- Job: the base of a press-tending robot's welded pedestal. It stands on the shop floor.
- Datum: the waist's axis, x to the rear, y sideways.
- Floor: four M16 anchors at x = −100 and 170, y = ±135.
- Welded on top: a front wall, x −122 to −97, 200 wide; two side walls, |y| 75 to 100, back to x = 131.
- A junction box stands behind, with M6 threads in its floor at x = 132 and 162, y = ±50.
- From below, a straight driver must reach sixteen screws on a 133 circle (heads Ø10) and eight at x = ±58 and ±85, y = ±61 (heads Ø13).
- The welded pedestal stands on this part while the waist drive's seat, 343 above the floor, is machined.
- Loads: about 1300 N m tilting, 412 N m turning.
- Oily floor; 300 a year.

The part has to spread a tilting moment to four anchors, take welds and leave the middle open. An anchor sees most when the arm tilts the plate over the opposite corner: the anchors are 0.38 m apart on the diagonal, so about 1300 ÷ 0.38 = 3.4 kN. A rear anchor is 52 mm from the nearest corner of a wall; if only a strip 80 mm wide bends there, the stress is 3400 × 52 ÷ (80 × 15² ÷ 6) = 59 N/mm². So plain S235 plate, 15 mm thick when finished, is ample and welds well.

It is laser-cut to 330 × 320 mm. The anchor slots are 18 mm wide and open at the side edges, so they also take anchors that were set a little too far apart. They end 26 mm outside the side walls, which leaves room for the weld.

The opening is 186 × 144 mm. Its edge lies at y = 72, just outside the heads on the 133 circle, which reach 71.5, and 3 mm inside the walls.

The box's four screws are countersunk from below, since nothing may stand proud of the face on the floor. That face is machined after welding, because the drive's seat is cut from it. So the plate is cut from 18 mm stock and machined down to 15, and the countersinks come last; cut earlier, they would lose depth and leave the heads proud.

The model, in CadQuery:

```python
"""Foot plate."""

import cadquery as cq

CLEAR = {3: 3.4, 4: 4.5, 5: 5.5, 6: 6.6, 8: 9, 10: 11}
SINK = 2.24  # head of an ISO 10642 screw, in diameters
FOOT_X, FOOT_W, FOOT_T, FOOT_CORNER = (-130, 200), 320, 15, 10
ANCHOR_X, ANCHOR_Y, ANCHOR_SLOT = (-100, 170), 135, 18
FOOT_OPENING = (186, 144)  # lets a straight driver reach the twenty-four screws above
BOX_X = 104
BOX_SCREWS = [(x, z) for x in (-50, 50) for z in (28, 58)]

BOX_FEET = [(BOX_X + depth, y) for y, depth in BOX_SCREWS]

opening = cq.Workplane("XY").rect(*FOOT_OPENING).extrude(FOOT_T).edges("|Z").fillet(FOOT_CORNER)

foot = (
    cq.Workplane("XY")
    .moveTo(sum(FOOT_X) / 2, 0)
    .rect(FOOT_X[1] - FOOT_X[0], FOOT_W)
    .extrude(FOOT_T)
    .edges("|Z")
    .chamfer(FOOT_CORNER)
    .pushPoints([(x, hand * FOOT_W / 2) for x in ANCHOR_X for hand in (-1, 1)])
    .slot2D(FOOT_W - 2 * ANCHOR_Y + ANCHOR_SLOT, ANCHOR_SLOT, 90)
    .cutThruAll()
    .cut(opening)
    .faces("<Z")
    .workplane(origin=(0, 0, 0))
    .pushPoints(BOX_FEET)
    .cskHole(CLEAR[6], SINK * 6, 90)
)

result = foot
```
